Design the link between a robot's lower arm and its rolling forearm. Origin: elbow axis, middle plane; x runs backward, z up.

- Lower arm: a fork, 356 mm between its prongs. Two taper bearings 90 × 160 × 32.5 start 120 mm either side of the middle, with 160 mm seals outside them.
- Rod: eye 76 mm wide, 150 mm across, at x 545, z −72; 80 mm pin, flanges seated at ±70 mm, each held by ten M8 on a 138 mm circle. It pulls 50 kN held, 100 kN at peaks.
- Forearm reducer: axis at z 310, mounting face at x −170, pilot 350 mm, fifteen M12 on a 375 mm circle. It brings 9.6 kNm of bending.
- Its input: 196 mm gear from x −95, bearing 80 × 100 × 10 from x −62, seal 60 × 80 × 8 from x −46.
- Motor: 160 mm flange at x 10, 120 mm to the near side; spigot 130 mm, four M10 on 185 mm; pinion bearing 68 × 15 from x −63.

A 40 mm cable bundle rises through the middle. Gears run in grease; outside is dusty and wet. Yearly need: 200.

Bending from the forearm has to reach two elbow bearings and the rod, while cables pass through the centre. Two legs do this: their inner faces stand 256 mm apart, or 208 mm at the bearing bosses, and each holds a bearing and its seal in one bore. Behind them the body narrows into a fork with an 82 mm slot and ears 140 mm over their faces.

I cast it in ductile iron, since the closed gear room, the trough between the legs and the motor's neck would be hard to weld and seal. The reducer bolts to a ring 46 mm thick, 42 mm under the screws' heads, with a bar across the legs below it. A round neck leads the pinion in from the motor's pad and holds its support bearing.

Five of the ring's screws lie between the legs, and the tail hides four of them. Ways of 26 mm through its rim let a long key reach these four. All five seats are cut from behind. The large bores are fine-bored after milling.

The part in CadQuery (millimetres):

```python
"""Elbow housing."""

import math
import cadquery as cq

CRANK_L = 550  # the tail, from the elbow axis to the rod's pin
ELBOW_RISE = 310  # elbow to the forearm's line
TAIL_DROP = 7.5
STOCK = 4  # machining allowance on castings
LEAD_IN = 1  # chamfer at the mouth of a seat
TIGHT = 0.03  # interference under the rings of large bearings
PITCHES = {3: 0.5, 4: 0.7, 5: 0.8, 6: 1, 8: 1.25, 10: 1.5, 12: 1.75, 16: 2, 24: 3}  # ISO 261 coarse
CLEAR = {3: 3.4, 4: 4.5, 5: 5.5, 6: 6.6, 8: 9, 10: 11, 12: 13.5, 16: 17.5}  # ISO 273 medium
PLUG_D = 16
PLUG_PITCH = 1.5
CORNER = 2.8

# AC servo motor. Its flange lies on z = 0, the shaft points to -z, the sockets to +x.
MOTOR_SIDE, MOTOR_PCD, MOTOR_SCREW, MOTOR_SPIGOT = 160, 185, 10, 130
SPIGOT_H, SHAFT_SHOULDER = 6, 8  # from the flange, on every motor


def spaced(count, first=0, without=()):
    """Angles at even steps round a circle."""
    return tuple(first + 360 * k / count for k in range(count) if k not in without)


# Cycloidal reducer. Its output face lies on z = 0, the input is toward +z.
UNIT_BODY_D, UNIT_FLANGE_END = 350, 130
CASE_PCD, CASE_SCREW, CASE_ANGLES = 375, 12, spaced(24, 0, (3, 5, 6, 7, 8, 9, 15, 16, 17))

GEAR_MODULE, PINION_TEETH, WHEEL_TEETH = 2, 24, 96
PINION_JOURNAL_L = 65  # on the hub of the long pinion
ROLL_WHEEL_AT, ROLL_WHEEL_WIDTH = 205, 24

ROLL_BEARING_D, ROLL_BEARING_WIDTH = 100, 10  # deep groove ball bearing 61816, 80 x 100 x 10
ELBOW_BEARING_D = 160  # taper roller bearing 30218, 90 x 160 x 32.5
ROLL_SUPPORT_D, ROLL_SUPPORT_WIDTH = 68, 15  # deep groove ball bearing 6008, 40 x 68 x 15
ROLL_SEAL_D = 80  # rotary shaft seal 60 x 80 x 8, type A, nbr
ROD_SEAL_BORE = 80  # rotary shaft seal 80 x 110 x 10, type A, nbr
CLIP_BOSS_R = 15
FORK_Y, SLOT_Y, FORK_R = 70, 41, 82  # the tail's fork: middle to the ears' faces, middle to the slot's walls, the ears' radius
ELBOW_SEAT_Y, ELBOW_MOUTH_Y = 120, 172  # the elbow's bearing seats, from the middle plane
ROD_PCD, ROD_SCREW, ROD_ANGLES = 138, 8, spaced(10, 18)  # the trunnions' screws
ROLL_FACE_X, ROLL_RING_R, ROLL_RING_T, ROLL_BOSS_X = -300, 219, 42, -36
ROLL_MOTOR_X, NECK_R = 10, 70
KEY_WAY_D = 26  # through the tail's rim, for a key to reach the screws that it hides
LEG_INNER_Y, LEG_R = 128, 112
UP = (0, 0, 1)
NEAR = (0, -1, 0)
FAR = (0, 1, 0)
REAR = (1, 0, 0)


def spot(x, y, z, way=UP):
    """A place whose z points that way."""
    return cq.Location(cq.Plane((x, y, z), UP if way[0] else REAR, way))


def lift(at, z):
    return at * cq.Location((0, 0, z))


def flip(at):
    return at * cq.Location((0, 0, 0), (1, 0, 0), 180)


def height_of(at):
    return at.toTuple()[0][2]


def polar(r, angle):
    return r * math.cos(math.radians(angle)), r * math.sin(math.radians(angle))


def circle(at, pcd, angles):
    """Places on a pitch circle."""
    return [at * cq.Location((*polar(pcd / 2, a), 0)) for a in angles]


def corners(w, h, r=0, u=0, v=0):
    return [(u + a * w / 2, v + b * h / 2, r) for a, b in ((-1, -1), (1, -1), (1, 1), (-1, 1))]


def outline(plane, points):
    """A closed wire on a workplane, from corners (u, v) or (u, v, radius)."""
    last = None
    for k, p in enumerate(points):
        here, before, after = (cq.Vector(*q[:2]) for q in (p, points[k - 1], points[(k + 1) % len(points)]))
        r = p[2] if len(p) > 2 else 0
        start = middle = end = here
        if r:
            a, b = (before - here).normalized(), (after - here).normalized()
            half = a.getAngle(b) / 2
            reach = r / math.tan(half)
            start, end = here + a * reach, here + b * reach
            middle = here + (a + b).normalized() * (r / math.sin(half) - r)
        if last is None:
            plane = plane.moveTo(start.x, start.y)
        elif (start - last).Length > 1e-6:
            plane = plane.lineTo(start.x, start.y)
        if r:
            plane = plane.threePointArc((middle.x, middle.y), (end.x, end.y))
        last = end
    return plane.close()


def side_slab(points, y0, y1, edge=0):
    """Drawn in x, z, with its rims rounded."""
    slab = outline(cq.Workplane("XZ", origin=(0, max(y0, y1), 0)), points).extrude(abs(y1 - y0))
    return slab.faces("|Y").edges().fillet(edge) if edge else slab


def plan_slab(points, z0, z1):
    """Drawn in x, y."""
    return outline(cq.Workplane("XY", origin=(0, 0, z0)), points).extrude(z1 - z0)


def end_slab(points, x0, x1, edge=0):
    """Drawn in y, z, with its rims rounded."""
    slab = outline(cq.Workplane("YZ", origin=(x0, 0, 0)), points).extrude(x1 - x0)
    return slab.faces("|X").edges().fillet(edge) if edge else slab


def spin(points, *places):
    """Revolves corners (r, z) or (r, z, radius) about the z of each place."""
    solid = outline(cq.Workplane("XZ"), points).revolve(360, (0, 0, 0), (0, 1, 0)).val()
    return cq.Workplane("XY").newObject([solid.moved(at) for at in places])


def boss(at, r, z0, z1, edge=0):
    return spin([(0, z0), (r, z0), (r, z1, edge), (0, z1)], at)


# Tools for the machined features. Each place is a feature's mouth, with z out of the metal.
def faced(at, d):
    """A flat round face."""
    return boss(at, d / 2, 0, STOCK + 1)


def drilled(places, d, depth):
    return spin([(0, -depth), (d / 2, -depth), (d / 2, 0), (0, 0)], *places)


def seat(at, d, depth, lead=LEAD_IN):
    """An H7 bore with a lead-in, fine-bored."""
    r = d / 2
    return spin([(0, -depth), (r, -depth), (r, -lead), (r + lead, 0), (0, 0)], at)


def sealed_seat(at, d, depth):
    """An H7 bore whose chamfer is the corner groove of an O-ring."""
    return seat(at, d, depth, CORNER)


def spotfaced(places, d, height):
    """Seats for screw heads. Each place is the seat itself."""
    return drilled([lift(at, height) for at in places], d, height)


def tapped(places, d, depth, pitch=0):
    pitch = pitch or PITCHES[d]
    r, pilot_r, pilot_depth = d / 2, round(d - pitch + 0.01, 1) / 2, depth + 3 * pitch
    return spin([(0, -pilot_depth), (pilot_r, -pilot_depth), (pilot_r, -depth), (r, -depth), (r, 0), (0, 0)], *places)


TAIL_X, TAIL_Z = polar(CRANK_L, -TAIL_DROP)
ROLL_MOTOR_Y = -GEAR_MODULE * (PINION_TEETH + WHEEL_TEETH) / 2
ROLL_MOTOR = spot(ROLL_MOTOR_X, ROLL_MOTOR_Y, ELBOW_RISE, REAR)
ELBOW_CLIP = spot(ROLL_MOTOR_X, 38, 205, REAR)
SHOULDER_D = ELBOW_BEARING_D - 14
ROLL_IN_ELBOW = spot(ROLL_FACE_X, 0, ELBOW_RISE, REAR)
ROLL_BEARING_AT = ROLL_WHEEL_AT + ROLL_WHEEL_WIDTH + 9
ROLL_SEAL_AT = ROLL_BEARING_AT + ROLL_BEARING_WIDTH + 6
ROLL_PLUG = spot(-90, 0, ELBOW_RISE + 128)
ROLL_SEATS = circle(lift(ROLL_IN_ELBOW, UNIT_FLANGE_END + ROLL_RING_T), CASE_PCD, CASE_ANGLES)
LOW_SEATS = [at for at in ROLL_SEATS if height_of(at) < ELBOW_RISE / 2]
HIGH_SEATS = [at for at in ROLL_SEATS if height_of(at) >= ELBOW_RISE / 2]
LEVEL_X, LEVEL_Z = -145, ELBOW_RISE + ROLL_RING_R + 22
SUPPORT_MOUTH = ROLL_SUPPORT_WIDTH + 2 - SHAFT_SHOULDER - PINION_JOURNAL_L


def elbow_casting():
    mouth = ELBOW_MOUTH_Y
    face, back, end = UNIT_FLANGE_END, UNIT_FLANGE_END + ROLL_RING_T, ROLL_BOSS_X - ROLL_FACE_X
    x, z = TAIL_X, TAIL_Z
    trough = plan_slab(
        [(60, -LEG_INNER_Y + 2), (130, -LEG_INNER_Y + 2, 100), (400, -24, 16), (400, 24, 16), (130, LEG_INNER_Y - 2, 100), (60, LEG_INNER_Y - 2)], -100, 400
    ).intersect(side_slab([(0, -60), (235, -60, 40), (440, 6), (440, 300), (0, 300)], -200, 200))
    elbow = (
        side_slab([(-160, 290), (-160, 60, 40), (-78, -LEG_R - 2, LEG_R - 14), (x + FORK_R, z - FORK_R - 2, FORK_R), (x + FORK_R, z + FORK_R, FORK_R - 2), (420, 30, 60), (385, 70, 40), (208, 232, 24),
                   (0, 128, 120), (-96, 185, 90), (-120, 290)], -200, 200)
        .intersect(plan_slab([(-200, -mouth + 3), (140, -mouth + 3, 200), (410, -FORK_Y + 4, 120), (700, -FORK_Y + 4), (700, FORK_Y - 4), (410, FORK_Y - 4, 120), (140, mouth - 3, 200), (-200, mouth - 3)], -250, 400))
        .cut(plan_slab([(-220, -LEG_INNER_Y), (150, -LEG_INNER_Y, 50), (150, LEG_INNER_Y, 50), (-220, LEG_INNER_Y)], -250, 400))
        .cut(trough)
        .cut(side_slab([(462, 150), (462, -10, 24), (140, -113), (140, -190), (720, -190), (720, 150)], -SLOT_Y, SLOT_Y))
        .union(end_slab(corners(2 * mouth - 14, 70, 10, 0, 112), -164, -126, 6))  # bar under the ring
        .union(spin([(0, face - STOCK), (ROLL_RING_R, face - STOCK), (ROLL_RING_R, back + STOCK, 8), (168, back + STOCK, 20), (126, back + 30, 30), (122, end - 14, 20), (62, end - 14, 6), (58, end), (0, end)], ROLL_IN_ELBOW))
        .union(spin([(0, -150), (NECK_R + 6, -150), (NECK_R + 6, -70, 10), (NECK_R, -60, 10), (NECK_R, -24, 4), (NECK_R + 6, -14), (0, -14)], ROLL_MOTOR))
        .union(end_slab(corners(MOTOR_SIDE - 4, MOTOR_SIDE - 4, 10, ROLL_MOTOR_Y, ELBOW_RISE), ROLL_MOTOR_X - 20, ROLL_MOTOR_X + STOCK))
        .union(plan_slab(corners(34, 60, 6, LEVEL_X), ELBOW_RISE + ROLL_RING_R - 18, LEVEL_Z + STOCK))  # lug for the zero gauge
        .union(side_slab([(-130, ELBOW_RISE + 40), (-8, ELBOW_RISE + 40), (-8, ELBOW_RISE + 90, 10), (-130, ELBOW_RISE + 172)], -128, -112, 3))  # rib from the ring to the motor's pad
        .cut(side_slab([(-84, ELBOW_RISE + 128, 4), (-78, ELBOW_RISE + 92, 4), (-30, ELBOW_RISE + 92, 4)], -132, -108))  # its window
        .union(boss(spot(-150, -ROLL_RING_R - 3, ELBOW_RISE - 30, NEAR), 11, -12, 0, 2))  # for the zero mark of the forearm's roll
        .union(boss(ROLL_PLUG, 17, -16, STOCK))
        .union(boss(ELBOW_CLIP, CLIP_BOSS_R, -90, 0, 3))
    )
    for side in (NEAR, FAR):
        elbow = (
            elbow
            .union(boss(spot(0, side[1] * mouth, 0, side), LEG_R - 12, ELBOW_SEAT_Y - mouth - 16, STOCK))
            .cut(boss(spot(0, 0, 0, side), SHOULDER_D / 2, ELBOW_SEAT_Y - 4, 200))
            .union(boss(spot(x, side[1] * FORK_Y, z, side), FORK_R - 1, -12, STOCK))
            .union(side_slab([(392, -62, 6), (432, -62, 6), (448, 10), (470, 22), (456, 74, 16), (398, 74, 8)], side[1] * (SLOT_Y + 6), side[1] * (FORK_Y + 12), 4))  # lug
            .union(boss(spot(438, side[1] * (FORK_Y + 6), -94, side), 22, -16, 0, 3))
        )
    seat_r = ROLL_SUPPORT_D / 2
    elbow = (
        elbow
        .cut(boss(spot(x, 0, z, FAR), ROD_SEAL_BORE / 2 - STOCK, -100, 100))
        .cut(spin([(0, 100), (166, 100), (166, face + 28, 6), (130, face + 32, 20), (106, face + 60, 20), (106, ROLL_BEARING_AT - 2, 8), (33, ROLL_BEARING_AT - 2), (33, 300), (0, 300)], ROLL_IN_ELBOW))  # gear room
        .cut(spin([(0, -128), (32, -128, 8), (32, SUPPORT_MOUTH - 30), (seat_r - STOCK, SUPPORT_MOUTH - 24), (seat_r - STOCK, SUPPORT_MOUTH), (seat_r + 5, SUPPORT_MOUTH), (42, -20), (56, 10), (0, 10)], ROLL_MOTOR))  # the pinion's way
    )
    for at in (LOW_SEATS[0], LOW_SEATS[1], LOW_SEATS[-2], LOW_SEATS[-1]):
        elbow = elbow.cut(boss(at, KEY_WAY_D / 2, 20, 480))
    return elbow


def make_elbow_housing():
    ring_face = flip(lift(ROLL_IN_ELBOW, UNIT_FLANGE_END))
    elbow = (
        elbow_casting()
        # ring face, reducer pilot
        .cut(faced(ring_face, 2 * ROLL_RING_R + 4))
        .cut(sealed_seat(ring_face, UNIT_BODY_D, 12))
        # bearing seat, and behind the bearing
        .cut(seat(flip(lift(ROLL_IN_ELBOW, ROLL_BEARING_AT - 2)), ROLL_BEARING_D, ROLL_BEARING_WIDTH + 2))
        .cut(drilled([flip(lift(ROLL_IN_ELBOW, ROLL_BEARING_AT + ROLL_BEARING_WIDTH))], ROLL_BEARING_D - 6, 2))
        # motor pad, spigot and four screws
        .cut(end_slab(corners(MOTOR_SIDE, MOTOR_SIDE, 0, ROLL_MOTOR_Y, ELBOW_RISE), ROLL_MOTOR_X, ROLL_MOTOR_X + STOCK + 1))
        .cut(sealed_seat(ROLL_MOTOR, MOTOR_SPIGOT, SPIGOT_H + 1))
        .cut(tapped(circle(ROLL_MOTOR, MOTOR_PCD, spaced(4, 45)), MOTOR_SCREW, 19))
        # the seat of the long pinion's bearing, under its motor. The outer ring slides in it
        .cut(seat(lift(ROLL_MOTOR, SUPPORT_MOUTH), ROLL_SUPPORT_D, ROLL_SUPPORT_WIDTH + 8))
        # seal seat
        .cut(seat(spot(ROLL_BOSS_X, 0, ELBOW_RISE, REAR), ROLL_SEAL_D, ROLL_BOSS_X - ROLL_FACE_X - ROLL_SEAL_AT))
        # screw seats, screw seats between the legs, case screws
        .cut(spotfaced(HIGH_SEATS, 24, 12))
        .cut(spotfaced(LOW_SEATS, 21, STOCK + 2))
        .cut(drilled([flip(lift(at, -ROLL_RING_T)) for at in ROLL_SEATS], CLEAR[CASE_SCREW], ROLL_RING_T + STOCK + 3))
        # oil plug and its seat
        .cut(spotfaced([ROLL_PLUG], 24, 6))
        .cut(tapped([ROLL_PLUG], PLUG_D, 27, PLUG_PITCH))
        # cable clip
        .cut(tapped([ELBOW_CLIP], 8, 16))
        # gauge seat
        .cut(plan_slab(corners(38, 64, 0, LEVEL_X), LEVEL_Z, LEVEL_Z + STOCK + 1))
    )
    for side in (NEAR, FAR):
        eye = spot(0, side[1] * ELBOW_MOUTH_Y, 0, side)
        ear = spot(TAIL_X, side[1] * FORK_Y, TAIL_Z, side)
        elbow = (
            elbow
            # eye face, bearing seat
            .cut(faced(eye, 2 * LEG_R - 20))
            .cut(seat(eye, ELBOW_BEARING_D - TIGHT, ELBOW_MOUTH_Y - ELBOW_SEAT_Y))
            # ear, trunnion bore, trunnion screws
            .cut(faced(ear, 2 * FORK_R + 2))
            .cut(seat(ear, ROD_SEAL_BORE, FORK_Y - SLOT_Y + 2))
            .cut(tapped(circle(ear, ROD_PCD, ROD_ANGLES), ROD_SCREW, 2 * ROD_SCREW))
        )
    return elbow


result = make_elbow_housing()
```
